This gear turns the shoulder of a milling robot. It is fixed, and two pinions on the arm roll round it. Levels count outward from the outer face of the shoulder bearing.

A hub spigot of 350 mm stands 31 mm past that face. The bearing's inner ring has 24 holes for M12 on a 385 circle. The pinions have 19 teeth of module 5 and lie opposite each other, 372.5 mm from the axis, in pockets that start at level −24.

The casting's chamber has a radius of 333 mm. A cover lies at level 63 over the rim. Below level 0, the bearing and its boss reach 284 mm from the axis.

Rated torque is 16,000 Nm and peak 32,000, shared by the pinions, for the life of the robot. The gear runs in fluid grease. Our shop hobs teeth but can't grind them. 100 a year.

The centre distance fixes 130 teeth: 2 × 372.5 / 5 − 19. Face width is the real choice. Each pinion pushes with 24.6 kN, and unground flanks of 52 HRC bear about 1,050 MPa. An 80 mm face gives about 1,010 with a load factor of 1.6; 60 mm would give 1,170.

The cover limits the rim outside, so it reaches inward past the bearing, from level −19 to 61. Its inner radius of 305 mm clears the boss and leaves 13.75 mm under the tooth roots.

A solid disc would be needlessly heavy. The wheel is forged from 42CrMo4 with a 13 mm web between a 22 mm hub and the rim. It is then faced, bored, hobbed, induction-hardened and ground in the bore, which centres it on the spigot. The 24 hub screws carry the torque by friction: 24 × 70 kN × 0.15 × 0.1925 = 49 kNm. Six 9 mm holes let grease through the web.

CAD program (CadQuery, mm):

```python
"""A2 ring gear."""

import math
import cadquery as cq

LEAD = 1  # lead-in chamfers
CLEAR = {8: 9, 12: 13.5}
GEAR_WEB = 22
BACKLASH = 0.04

module, teeth = 5, 130
bore, hub = 175, 211
out = module * (teeth / 2 + 1)
rim = out - 5 * module
low, top = -19, 61  # both ends of the teeth, from the bearing's face


def gear_outline(module, teeth, backlash=BACKLASH):
    """20 degree involute teeth; one points along +X."""
    pitch = module * teeth / 2
    base, root, tip = pitch * math.cos(math.radians(20)), pitch - 1.25 * module, pitch + module

    def flank(radius, tooth, side):
        roll = math.acos(base / radius)
        half = module * (math.pi / 2 - backlash) / (2 * pitch) + math.tan(math.radians(20)) - math.radians(20) - math.tan(roll) + roll
        angle = tooth * 2 * math.pi / teeth + side * half
        return radius * math.cos(angle), radius * math.sin(angle)

    outline = cq.Workplane("XY", origin=(0, 0, -30)).moveTo(*flank(root, 0, -1))
    for k in range(teeth):
        outline = (
            outline.threePointArc(flank(pitch, k, -1), flank(tip, k, -1))
            .threePointArc(flank(tip, k, 0), flank(tip, k, 1))
            .threePointArc(flank(pitch, k, 1), flank(root, k, 1))
        )
        if k < teeth - 1:
            outline = outline.lineTo(*flank(root, k + 1, -1))
    return outline.close()


# A hub, a thin web and a rim: (radius, level) points
points = [
    (bore + LEAD, 0),
    (hub + 1, 0),
    (hub + 3, 6),
    (rim - 3.5, 6),
    (rim - 0.375, low),
    (out + 2, low),
    (out + 2, top),
    (rim - 5.5 / 15, top),
    (rim - 5.5, GEAR_WEB - 3),
    (hub + 3, GEAR_WEB - 3),
    (hub + 1.5, GEAR_WEB),
    (bore + LEAD, GEAR_WEB),
    (bore, GEAR_WEB - LEAD),
    (bore, LEAD),
]
profile = cq.Sketch().polygon(points + points[:1])
for x, y, radius in [
    (hub + 3, 6, 6),
    (rim - 3.5, 6, 6),
    (rim - 5.5, GEAR_WEB - 3, 8),
    (hub + 3, GEAR_WEB - 3, 5),
]:
    profile = profile.reset().vertices(cq.selectors.NearestToPointSelector((x, y, 0))).fillet(radius)
profile = profile.reset()

blank = cq.Workplane("XZ").placeSketch(profile).revolve(360, (0, 0, 0), (0, 1, 0))

# Bolt circles that straddle the axes
hub_screws = cq.Workplane("XY").polarArray(385 / 2, 7.5, 360, 24).circle(CLEAR[12] / 2).extrude(GEAR_WEB)
grease_ways = cq.Workplane("XY").polarArray((hub + rim) / 2, 30, 360, 6).circle(CLEAR[8] / 2).extrude(GEAR_WEB)

result = (
    blank.cut(hub_screws)
    .cut(grease_ways)
    .intersect(gear_outline(module, teeth).extrude(120))
)
```
